- Job: the shelf in a cargo drone's pod that carries its electronics, fitted out on the bench and then lowered in.
- Datum: x from the centre plane, y forward; the underside is the seat.
- It rests on two 3 mm beams at x ±115, and on cross frames at y -300, -170 and 190. A battery shelf begins at y 390.
- M3 screw positions:
  - power board: x ±55, y 0 and 110
  - signal board: x ±55, y -291 and -153
  - battery switch: x ±62.5, y 165
  - socket panel: x ±58, y 244 and 260
- Stuck on: autopilot pad 90 x 42 at y -50; radios and receivers between y -143 and -87, within x ±81; airspeed sensor at x -70, y -50; cable saddles, 34 x 15, at x ±108 and y -285, -60, 160 and 340.
- Load: under 1 kg of equipment, at 3 g.
- Mass counts. Dry, 60 a year.

The load is small and well supported, so the deck is mostly a matter of leaving wood only where something sits. It is 3 mm plywood, laser cut, 250 x 694 mm. The width puts each edge 8.5 mm outside its beam, enough for a glue fillet on both sides.

Fourteen round-cornered windows take out about 45% of the area. What stays has a purpose:

- edge rails at least 19 mm wide over the beams
- strips 19 mm wide at x ±55, under the screws of both boards
- whole areas under the autopilot's pad, the receivers and the saddles
- cross bars over the frames at y -300 and 190

The fourteen screw holes are 3.4 mm, clearance for M3. Thin plywood holds no thread, so bonded nuts go underneath. Laser cutting makes holes and windows in one pass, and the extra windows cost only cutting time.

The part in build123d (millimetres):

```python
"""Deck."""

from build123d import *

PLY = 3
DECK_Y = (-304, 390)
DECK_WIDTH = 250
BATTERY_SWITCH_Y = 165
SWITCH_LUG = (62.5, 14, 3)
PANEL_Y = 268
PANEL_SCREWS = [(x, y) for x in (-58, 58) for y in (-24, -8)]
BOARD_MARGIN = 5
BOARDS, POWER_BOARD_Y, SIGNAL_BOARD_Y = {"power": (120, 120), "signal": (120, 148)}, 55, -222
DECK_WINDOWS = [  # x, mirrored if it isn't 0; y; width and length
    (0, SIGNAL_BOARD_Y, 90, 132), (0, POWER_BOARD_Y, 90, 140), (85, SIGNAL_BOARD_Y + 6, 42, 110), (85, POWER_BOARD_Y - 4, 42, 156), (0, 215, 200, 32), (0, 331, 174, 94),
    (0, BATTERY_SWITCH_Y, 100, 30), (90, 258, 32, 36), (0, 252, 88, 22), (95, -114, 22, 74),
]


def corners(width, depth):
    return [(x * width / 2, y * depth / 2) for x in (1, -1) for y in (1, -1)]


BOARD_HOLES = {name: corners(width - 2 * BOARD_MARGIN, length - 2 * BOARD_MARGIN) for name, (width, length) in BOARDS.items()}
BOARD_SCREWS = [(x, at + y) for name, at in (("power", POWER_BOARD_Y), ("signal", SIGNAL_BOARD_Y)) for x, y in BOARD_HOLES[name]]
SWITCH_SCREW_SPOTS = [(side * SWITCH_LUG[0], BATTERY_SWITCH_Y) for side in (1, -1)]
PANEL_SCREW_SPOTS = [(x, PANEL_Y + y) for x, y in PANEL_SCREWS]
DECK_SCREW_SPOTS = BOARD_SCREWS + SWITCH_SCREW_SPOTS + PANEL_SCREW_SPOTS

with BuildPart() as deck:
    with BuildSketch():
        with Locations((0, sum(DECK_Y) / 2)):
            RectangleRounded(DECK_WIDTH, DECK_Y[1] - DECK_Y[0], 4)
        with Locations(DECK_SCREW_SPOTS):
            Circle(1.7, mode=Mode.SUBTRACT)
        for x, y, width, length in DECK_WINDOWS:
            with Locations([(side * x, y) for side in ((1, -1) if x else (1,))]):
                RectangleRounded(width, length, 10, mode=Mode.SUBTRACT)
    extrude(amount=PLY)

result = deck.part
```
